Needed: 600 a year. The part holds the standing half of a metal face seal on a track drive's spindle, with the hub turning in front of it at up to 120 rpm. Datum: the spindle's flange face.

- Seat: diameter 85, 9 long from the datum, with a 2 mm O-ring in a groove 3.5 from the datum.
- Sealing plane at 18. The seal ring reaches back to 8.5; its ramp falls from 105.5 diameter at 16 to 102 at 9.5.
- A rubber toric, bore 101.5, cord 6, sits round that ramp at 12. It needs 25 to 30% squeeze and must not creep out during assembly.
- The hub's nose is 120 in diameter from 19 to 24, then steps out to 128.
- Mud should reach the seal only round corners, through a gap of about 1.
- The seal pushes back with about 430 N. It must stay put and leak nothing at 0.3 bar.

The toric sets the inside. I give the housing a ramp from 113 mm down to 110.5 mm at the floor. At the toric it measures 112.0 mm against 103.35 mm on the seal ring, a gap of 4.35 mm, so the 6 mm cord is squeezed by 28%. A lip of 112 mm at the mouth, rounded R0.8, lets the toric snap in and keeps it there.

The floor is 8 mm thick, which leaves 0.5 mm behind the seal ring. Its bore has 0.08 mm of interference on the seat, so the part needs no screws. A 2 mm chamfer leads it over the O-ring.

The rim runs on past the mouth to 23 mm, with a 122 mm bore. It overlaps the hub's nose with 1 mm of gap all round and 1 mm at its end, so mud must turn two corners. Outside it is 128 mm, level with the hub.

It is turned from C45 tube, seat and ramp in one chucking so that they run true, then painted on the outside only. The back face, bore, lip and ramp are masked and stay bare: paint would upset the press fit and the O-ring's seal in the bore, and the toric's grip on the ramp.

The model, in OpenSCAD:

```openscad
// Seal carrier.

$fn = 240;

SEAT_D = 85;
SEAL_FLOOR = 8;
SEAL_DEPTH = 9;
KEEP_D = 112;
KEEP_L = 1.5;
RAMP_MOUTH = 113;
RAMP_FLOOR = 110.5;
MAZE_D = 120;
MAZE_L = 5;
MAZE_GAP = 1;
HUB_NECK = 128;
SEAT_PRESS = 0.08;

ARC_STEPS = 16;

function C(size) = ["chamfer", size];
function R(size) = ["fillet", size];

// Lip and ramp for one half of the face seal, from the mouth to the floor.
function seal_housing(mouth, way) = [
    [KEEP_D, mouth, R(0.8)],
    [KEEP_D, mouth + way * KEEP_L],
    [RAMP_MOUTH, mouth + way * (KEEP_L + 1)],
    [RAMP_FLOOR, mouth + way * SEAL_DEPTH]
];

SEAL_MOUTH = SEAL_FLOOR + SEAL_DEPTH;
SEAL_CARRIER_OUT = [
    [SEAT_D - SEAT_PRESS, 0, C(2)],
    [HUB_NECK, 0, C(0.5)],
    [HUB_NECK, SEAL_MOUTH + MAZE_GAP + MAZE_L, C(0.5)]
];
SEAL_CARRIER_IN = [
    [MAZE_D + 2 * MAZE_GAP, SEAL_MOUTH + MAZE_GAP + MAZE_L],
    [MAZE_D + 2 * MAZE_GAP, SEAL_MOUTH],
    each seal_housing(SEAL_MOUTH, -1),
    [SEAT_D - SEAT_PRESS, SEAL_FLOOR]
];

function point(corner) = [corner[0] / 2, corner[1]];
function unit(v) = v / norm(v);

// Arc of radius r in the corner p, whose sides leave along u and v.
function fillet(p, u, v, r) =
    let (
        half = acos(u * v) / 2,
        sweep = 180 - 2 * half,
        centre = p + unit(u + v) * r / sin(half),
        from = p + u * r / tan(half) - centre,
        to = p + v * r / tan(half) - centre
    )
    [for (i = [0 : ARC_STEPS])
        let (a = sweep * i / ARC_STEPS)
        centre + (from * sin(sweep - a) + to * sin(a)) / sin(sweep)];

// Points that replace the corner p between its neighbours a and b.
function dress(a, p, b, edge) =
    let (u = unit(a - p), v = unit(b - p))
    is_undef(edge) ? [p]
    : edge[0] == "chamfer" ? [p + u * edge[1], p + v * edge[1]]
    : fillet(p, u, v, edge[1]);

// Half section of a turned piece.
module section(corners) {
    n = len(corners);
    polygon([for (i = [0 : n - 1])
        each dress(point(corners[(i + n - 1) % n]), point(corners[i]),
                   point(corners[(i + 1) % n]), corners[i][2])]);
}

corners = concat(SEAL_CARRIER_OUT, SEAL_CARRIER_IN);

rotate_extrude()
    section(corners);
```
